The wrist of the robot swings between two cheeks. A reducer carries and locates it on the right; on the left it needs a fixed, hollow stub to turn on, by ±120°.

Measure inward along the swing axis from the left cheek's outer seat. The cheek has a 40 mm bore, 6 mm long, and four M3 threads on a 49 mm circle at 45° to the forearm. In the wrist, a lip seal of 28 × 38 × 5 mm lies from 7.5 to 12.5 mm, and a bearing of 25 × 37 × 7 mm from 13 to 20 mm. Radial load is 350 N at most.

Through the stub runs a fast shaft in two bearings, 16 mm outside and 5 mm wide, at 15 to 20 mm and from 4 mm inside the seat to 1 mm outside it. Its pulley starts 4.5 mm outside. 300 a year.

Several diameters share one axis here, so the hub is turned and bored in one chucking. Aluminium 6061 carries 350 N easily with a 4.5 mm wall under the bearing. Hard anodising gives the seal a hard surface on the 28 mm diameter.

The reducer already locates the wrist, so this side must not fight it. The shoulder stops 0.5 mm short of the bearing's inner ring, so the hub does not push the wrist along the axis. The pilot is 39.9 mm in a 40 mm bore: the bearing centres the hub first, and the screws are tightened afterwards.

Inside, a 16.02 mm bore takes both shaft bearings as a slip fit from the wrist side. A lip with a 13.5 mm opening stops the outer one. The flange is 58 mm across and 3 mm thick, 1.5 mm clear of the pulley. Its four holes for M3 match the cheek.

The model, in OpenSCAD:

```openscad
// Wrist hub.

$fn = 96;

STOCK = 2.5;    // a through hole's cutter runs on so far past the hole's depth
LEAD_IN = 0.5;  // chamfer of every bore and spigot
PLAY = 0.02;    // off a spigot that centres
FLOAT = 0.1;    // off a hub's pilot: its bearing centres it before the screws are tightened
CLEAR = 3.4;    // M3
eps = 0.01;

// The hollow stub that carries a link's far side. z = 0 seats in the cheek; the journal points down.
flange = 58;
thick = 3;
pcd = 49;
screws = 4;
pilot = 40;
pilot_length = 6;
seal = [28, 38, 5];  // shaft, outside, width
bearing = [25, 37, 7];
face = 7;  // the link's side lies so far down
bore = 16;

shoulder = face + seal[2] + 1;
end = shoulder + bearing[2];

function unit(v) = v / norm(v);

// The corner p between a and b; a proud one has a lead-in.
function corner(a, p, b) =
    let (lead = min(LEAD_IN, 0.3 * norm(a - p), 0.3 * norm(b - p)))
    cross(p - a, b - p) > 0
        ? [p + unit(a - p) * lead, p + unit(b - p) * lead]
        : [p];

// Profile (r, z) from its sharp corners, counterclockwise; every proud edge has a lead-in.
module lathe_profile(points) {
    n = len(points);
    polygon([
        for (i = [0 : n - 1])
            each corner(points[(i + n - 1) % n], points[i], points[(i + 1) % n])
    ]);
}

module hub_profile() {
    step = LEAD_IN - shoulder;  // clear of the inner ring: the reducer's bearing alone locates the link along its axis
    journal_r = (bearing[0] - PLAY) / 2;
    seal_r = seal[0] / 2;
    pilot_r = (pilot - FLOAT) / 2;
    // the cross shaft slides in with its bearings, up to a lip
    bore_r = (bore + PLAY) / 2;
    lip_r = (bore - 2.5) / 2;

    lathe_profile([
        [journal_r, -end], [journal_r, step],
        [seal_r, step], [seal_r, -pilot_length],
        [pilot_r, -pilot_length], [pilot_r, 0],
        [flange / 2, 0], [flange / 2, thick],
        [lip_r, thick], [lip_r, thick - 2],
        [bore_r, thick - 2], [bore_r, -end]
    ]);
}

module hub_holes() {
    for (k = [0 : screws - 1])
        rotate([0, 0, 180 / screws + 360 * k / screws])
            translate([pcd / 2, 0, -STOCK])
                cylinder(d = CLEAR, h = thick + STOCK + eps);
}

difference() {
    rotate_extrude() hub_profile();
    hub_holes();
}
```
